Light from inside a drone's saucer-shaped hull has to leave through pairs of slots in its top, and the slots must be closed against dust and grass. Radii are from the saucer's axis; heights are from the top of the LED board.
- Slots: two per board, centred on a 51.2 mm radius, 10.2 degrees either side of the board's middle. Each is 12.8 x 3.2 mm with round ends, long side along the rim, cut vertically.
- Hull skin, outside: an arc through radius 60.4, height -0.2; radius 51.2, height 3.7; and radius 30, height 10.5. It is 1.08 mm thick, measured vertically.
- LEDs: one under each slot. The board's screw head rises 1 mm in the middle.
- Fitted by hand from inside, before the hull is closed.
- No load beyond a fingertip.
- Four per craft, 400,000 a year.

With two slots over one board, a single piece can close both and halve the handling. It is clear polystyrene, injection moulded, which is bright and cheap and strong enough for a part that nothing loads.

Two panes of 12.6 x 3.0 mm enter the slots with 0.1 mm of play all round. Their tops follow the hull's curve and stand 0.1 mm proud. A flange joins them underneath, from radius 47.8 to 54.6 mm and 19 degrees to each side. It is curved like the hull's inner face and about 1.1 mm thick, so it lies flat against the skin and gives the glue a wide band away from the visible panes.

Its underside stays clear of the LED board's screw. Panes and flange both draw vertically, so the panes lie in one mould half and the flange in the other.

CAD program (OpenSCAD, mm):

```openscad
// Window lens. Z is the saucer's axis, and the LED board's middle lies toward +X. The top of the board is at z = 52.3.

$fn = 360;

WALL = 1.0;
PLAY = 0.1;
RIM_R = 60.4;
RIM_Z = 51.3;
SAUCER_TOP = [[RIM_R, 52.1], [51.2, 56], [30, 62.8]];
WINDOW_R = 51.2;
WINDOW_ANGLE = 10.2;
WINDOW = [12.8, 3.2];
DOME_SEAT_Z = 66;
WINDOW_FLANGE = [47.8, 54.6, 19];
ARC_STEPS = 24;

inner = WINDOW_FLANGE[0];
outer = WINDOW_FLANGE[1];
angle = WINDOW_FLANGE[2];

// The centre of the circle through three points.
function arc_centre(a, b, c) =
    let (d = 2 * (a.x * (b.y - c.y) + b.x * (c.y - a.y) + c.x * (a.y - b.y)))
    [
        ((a * a) * (b.y - c.y) + (b * b) * (c.y - a.y) + (c * c) * (a.y - b.y)) / d,
        ((a * a) * (c.x - b.x) + (b * b) * (a.x - c.x) + (c * c) * (b.x - a.x)) / d
    ];

// Points along the arc from a through b to c.
function three_point_arc(a, b, c) =
    let (
        m = arc_centre(a, b, c),
        r = norm(a - m),
        from = atan2(a.y - m.y, a.x - m.x),
        to = atan2(c.y - m.y, c.x - m.x)
    )
    [for (i = [0:ARC_STEPS])
        let (t = from + (to - from) * i / ARC_STEPS)
        m + r * [cos(t), sin(t)]];

// Revolves a profile to the given angle on both sides of +X.
module sector(half_angle) {
    rotate([0, 0, -half_angle])
        rotate_extrude(angle = 2 * half_angle)
            children();
}

// The saucer's top around the windows, lowered by a wall and running on past the seam.
module saucer(wall) {
    arc = [for (p = SAUCER_TOP) [p.x, p.y - 1.08 * wall]];
    past = RIM_Z - (3 + 2 * abs(wall));
    sector(angle + 1)
        polygon(concat(
            three_point_arc(arc[0], arc[1], arc[2]),
            [[0, arc[2].y], [0, past], [RIM_R, past]]
        ));
}

// The two slots of one saucer segment, seen from above.
module window_slots(play) {
    length = WINDOW[0] - 2 * play;
    width = WINDOW[1] - 2 * play;
    for (a = [-WINDOW_ANGLE, WINDOW_ANGLE])
        rotate(a)
            translate([WINDOW_R, 0])
                hull()
                    for (side = [-1, 1])
                        translate([0, side * (length - width) / 2])
                            circle(d = width, $fn = 96);
}

module panes() {
    intersection() {
        translate([0, 0, RIM_Z])
            linear_extrude(height = DOME_SEAT_Z - RIM_Z)
                window_slots(PLAY);
        saucer(-0.1);
    }
}

module flange() {
    intersection() {
        sector(angle)
            translate([inner, RIM_Z])
                square([outer - inner, DOME_SEAT_Z - RIM_Z]);
        saucer(WALL);
    }
}

difference() {
    union() {
        flange();
        panes();
    }
    saucer(2 * WALL);
}
```
